One shaft carries each wheel of a teaching robot and takes its drive, up to 0.053 N·m, from a nylon pinion of 12 teeth, module 0.5, profile shift +0.3, on a pin 11.25 mm away; the ratio is 2.75. Measured outward from the gearbox seam, the inner bearing, its bore widening from 4.86 to 4.93 mm, spans −8.7 to −5.2 mm, a 16.8 mm gear on the pin passes from −4.7 mm to −2 mm, a loose gear, its bore widening from 5.69 to 5.84 mm, turns on the shaft from −1.6 to 5.7 mm, the pinion spans 5.4 to 8.2 mm, and the outer bearing, 5.96 mm in bore, spans 8.3 to 10.3 mm. The wheel's hub covers 10.8 to 21.8 mm, with a 5.8 mm round seat 5.2 mm deep, then 5.8 mm of 5.4 mm bore with flats 3.7 mm apart, and a 2.2 × 7 mm screw through its 1.6 mm floor into the shaft's end; 30 N sideways at 32.5 mm radius must not bend the shaft, and 40,000 are used a year.

A ratio of 2.75 on 12 teeth asks for 33, so gear and shaft become one acetal moulding with no joint to slip. It parts at the gear's outer face.

Bending decides the outer half. The push gives 30 × 32.5 = 975 N·mm at the hub's mouth. The flatted section would yield there at about 680 N·mm, so a round 5.8 mm journal runs on 5 mm into the hub. Even cored it holds 18.3 mm³ × 65 MPa = 1,190 N·mm. The flats begin where about half the bending has passed into the hub, 975 × 6/11 = 530 N·mm being left, and run out on ramps.

The inner end is 4.7 mm thick, which clears the passing gear by 0.44 mm. It steps up to 5.55 mm under the loose gear, with a slight draft for the mould.

A 2.5 mm core from the inner end keeps the walls even. Core and screw pilot stop 2.6 mm apart, so the root of the flats is solid.

The model, in FreeCAD:

```python
"""Output shaft."""

import math
import FreeCAD as App
import Part
from FreeCAD import Vector

PILOT_22 = 1.8
GRIP_L = 6
SMALL_SCREW_L = 7
HUB_FLOOR = 1.6
CASE_DEPTH = 8.7
SHAFT_D, SHAFT_FLATS, SHAFT_OUT = 5.4, 3.7, 21.8  # the section of the standard TT shaft, single-ended
SHAFT_DRAFT = 0.6
CASE_JOURNAL, COVER_JOURNAL, COVER_JOURNAL_DRAFT = 4.7, 5.8, 0.5  # the thin end passes the 16.8 mm gear on the pin by 0.44
MODULE = 0.5
BACKLASH = 0.08
TIP_RELIEF = 0.04
IDLER_WHEEL = (36, -0.3, -1.6, 0.6)
OUTPUT_WHEEL = (33, -0.3, 5.8, 8.2)


def boss(d, z0, z1, draft):
    """A drafted round boss or cored hole, d across at z0."""
    height = abs(z1 - z0)
    end = d / 2 - height * math.tan(math.radians(draft))
    return Part.makeCone(d / 2, end, height, Vector(0, 0, z0), Vector(0, 0, z1 - z0))


def turned(points):
    """Revolves a half section (radius, z) about z."""
    section = Part.makePolygon([Vector(r, 0, z) for r, z in points + points[:1]])
    return Part.Face(section).revolve(Vector(0, 0, 0), Vector(0, 0, 1), 360)


def across(points, reach):
    """Extrudes a section (y, z) along x, by reach each way."""
    section = Part.makePolygon([Vector(-reach, y, z) for y, z in points + points[:1]])
    return Part.Face(section).extrude(Vector(2 * reach, 0, 0))


def polar(r, angle):
    return Vector(r * math.cos(angle), r * math.sin(angle), 0)


def spur(teeth, shift, z0, z1, module=MODULE):
    """A 20 degree involute wheel. A tooth lies on +x."""
    alpha, pitch = math.radians(20), module * teeth / 2
    base, root = pitch * math.cos(alpha), pitch - module * (1.25 - shift)
    tip = pitch + module * (1 + shift) - (TIP_RELIEF if teeth < 10 else 0)  # relieves only pinions under 10 teeth, which would come to a point
    involute = lambda a: math.tan(a) - a
    thickness = module * (math.pi / 2 + 2 * shift * math.tan(alpha)) - BACKLASH / 2
    half = lambda r: thickness / (2 * pitch) + involute(alpha) - involute(math.acos(base / max(r, base)))
    start = max(root, base)
    radii = (start, 0.55 * start + 0.45 * tip, tip)
    step = 2 * math.pi / teeth
    edges = []
    for i in range(teeth):
        a = i * step
        right = [polar(r, a - half(r)) for r in radii]
        left = [polar(r, a + half(r)) for r in radii]
        right_foot, left_foot = polar(root, a - half(start)), polar(root, a + half(start))
        next_foot = polar(root, a + step - half(start))
        edges += [
            Part.LineSegment(right_foot, right[0]).toShape(),
            Part.Arc(*right).toShape(),
            Part.Arc(right[2], polar(tip, a), left[2]).toShape(),
            Part.Arc(*left[::-1]).toShape(),
            Part.LineSegment(left[0], left_foot).toShape(),
            Part.Arc(left_foot, polar(root, a + step / 2), next_foot).toShape(),
        ]
    wheel = Part.Face(Part.Wire(edges))
    wheel.translate(Vector(0, 0, z0))
    return wheel.extrude(Vector(0, 0, z1 - z0))


def journal(z, d=SHAFT_D):
    """Diameter of the output shaft's drafted inner half: it carries the loose gear, and its thinner end runs in the inner bearing."""
    return d + 2 * (z + CASE_DEPTH) * math.tan(math.radians(SHAFT_DRAFT))


neck, flats, half = IDLER_WHEEL[2] + 0.1, SHAFT_OUT - GRIP_L, SHAFT_FLATS / 2
inner = [(journal(z, d) / 2, z) for z, d in ((0.4 - CASE_DEPTH, CASE_JOURNAL), (neck - 0.4, CASE_JOURNAL), (neck, SHAFT_D), (OUTPUT_WHEEL[2], SHAFT_D))]
shaft = turned([(0, -CASE_DEPTH), (CASE_JOURNAL / 2 - 0.25, -CASE_DEPTH), *inner, (0, OUTPUT_WHEEL[2])])
shaft = shaft.fuse(spur(*OUTPUT_WHEEL))
shaft = shaft.fuse(boss(COVER_JOURNAL, OUTPUT_WHEEL[3], flats, COVER_JOURNAL_DRAFT))

# The flats begin deep in the hub, and run out on ramps
for side in (-1, 1):
    ramp = [(side * y, z) for y, z in ((half, flats), (half + 1.5, flats - 2), (half + 1.5, flats))][::side]
    shaft = shaft.cut(across(ramp, COVER_JOURNAL))

# The flatted end, with its rim narrowing at 30 degrees
rim = SHAFT_OUT - 0.4
inset = 0.4 * math.tan(math.radians(30))
grip = turned([(0, flats), (SHAFT_D / 2, flats), (SHAFT_D / 2, rim), (SHAFT_D / 2 - inset, SHAFT_OUT), (0, SHAFT_OUT)])
grip = grip.common(across([(-half, flats), (half, flats), (half, rim), (half - inset, SHAFT_OUT), (inset - half, SHAFT_OUT), (-half, rim)], SHAFT_D))
shaft = shaft.fuse(grip)

# The screw's pilot and the core both stop short of the flats' root, which is solid
shaft = shaft.cut(boss(PILOT_22, SHAFT_OUT, SHAFT_OUT + HUB_FLOOR - SMALL_SCREW_L - 0.5, 0.5))
shaft = shaft.cut(boss(2.5, -CASE_DEPTH, flats - 2.5, 0.5))

result = shaft.removeSplitter()
Part.show(result)
```
